A rotor turns just above the apex of a three-legged robot. This plate closes the apex under it and clamps the bearing housing and three leg blocks onto a threaded plate below.

Measured from the rotor axis and this plate's underside:
- Blocks at 90, 210 and 330 degrees, each with two 4.5 mm through holes for M4, 33.5 mm out and 8.5 mm to each side.
- The housing's spigot, 34.96 mm across, passes through and ends 8 mm up. Its 41 mm shoulder stands 0.04 mm proud of the blocks and bears on the underside.
- The hub, 58 mm across, turns 6.5 mm up, with a 37 mm recess in its underside that clears the spigot. Nothing fixed may touch the hub.
- A Hall switch with an M4 thread, 10 mm long, stands 25 mm out at 30 degrees and reads a magnet in the hub's underside.
- Clamping force on the shoulder is up to 3 kN, with a rocking moment of 23 N m.

Quantity: one a year.

The hub leaves only 6.5 mm, so the plate is 5 mm thick and the six M4 screws have countersunk heads. That keeps 1.5 mm free under the rotor. Button heads, 2.2 mm high, would stand up beside the turning hub, less than 2 mm from its edge.

The 35 mm bore centres the housing's spigot with 0.04 mm of play. A 0.5 mm chamfer underneath helps the plate down over it.

The Hall switch screws into an M4 thread in the plate, so its face can be set level with the top, close to the magnet.

6061 is stiff enough to press on the housing's shoulder and still spring down onto the blocks. The outline is laser-cut, with sides 40 mm out at the legs and 31 mm between them. The pilot bore is then milled from below and the countersinks from above.

The part in build123d (millimetres):

```python
"""Top plate."""

import math
from build123d import *

LEG_BEARINGS = (210, 330, 90)  # left, right and rear leg
LEAD_IN = 0.5
CLEAR = {2.5: 2.9, 3: 3.4, 4: 4.5, 5: 5.5}
SINK = {3: 6.8, 4: 9.1, 5: 11.3}  # countersinks for ISO 10642
PLATE_T = 5
PLATE_TO_LEG = 40
PLATE_TO_WINDOW = 31
PLATE_CORNER = 3
BLOCK_BOLT_R = 33.5
BLOCK_BOLT_SIDE = 8.5
DRUM_PILOT_D = 35
INDEX_R = 25
INDEX_BEARING = 30


def polar(radius, angle, centre=(0, 0)):
    return centre[0] + radius * math.cos(math.radians(angle)), centre[1] + radius * math.sin(math.radians(angle))


def bearing_of(start, end):
    return math.degrees(math.atan2(end[1] - start[1], end[0] - start[0]))


def turned(point, angle):
    return polar(math.hypot(*point), angle + bearing_of((0, 0), point))


BLOCK_BOLTS = [turned((BLOCK_BOLT_R, side * BLOCK_BOLT_SIDE), bearing) for bearing in LEG_BEARINGS for side in (-1, 1)]


def rim(part, z, d):
    return part.edges().filter_by(GeomType.CIRCLE).filter_by(lambda e: abs(e.radius - d / 2) < 1e-3 and abs(e.arc_center.Z - z) < 1e-3)


def plate_outline():
    with BuildSketch(mode=Mode.PRIVATE) as outline:
        RegularPolygon(PLATE_TO_LEG, 3, major_radius=False, rotation=LEG_BEARINGS[0] + 60)
        RegularPolygon(PLATE_TO_WINDOW, 3, major_radius=False, rotation=LEG_BEARINGS[0], mode=Mode.INTERSECT)
        fillet(outline.vertices(), PLATE_CORNER)
    return outline.sketch


with BuildPart() as plate:
    extrude(plate_outline(), amount=PLATE_T)
    Hole(DRUM_PILOT_D / 2)
    chamfer(rim(plate, 0, DRUM_PILOT_D), LEAD_IN)
    with Locations(*[(*point, PLATE_T) for point in BLOCK_BOLTS]):
        CounterSinkHole(CLEAR[4] / 2, SINK[4] / 2, counter_sink_angle=90)
    with Locations(polar(INDEX_R, INDEX_BEARING)):
        Hole(4 / 2)  # M4 for the index switch

result = plate.part
```
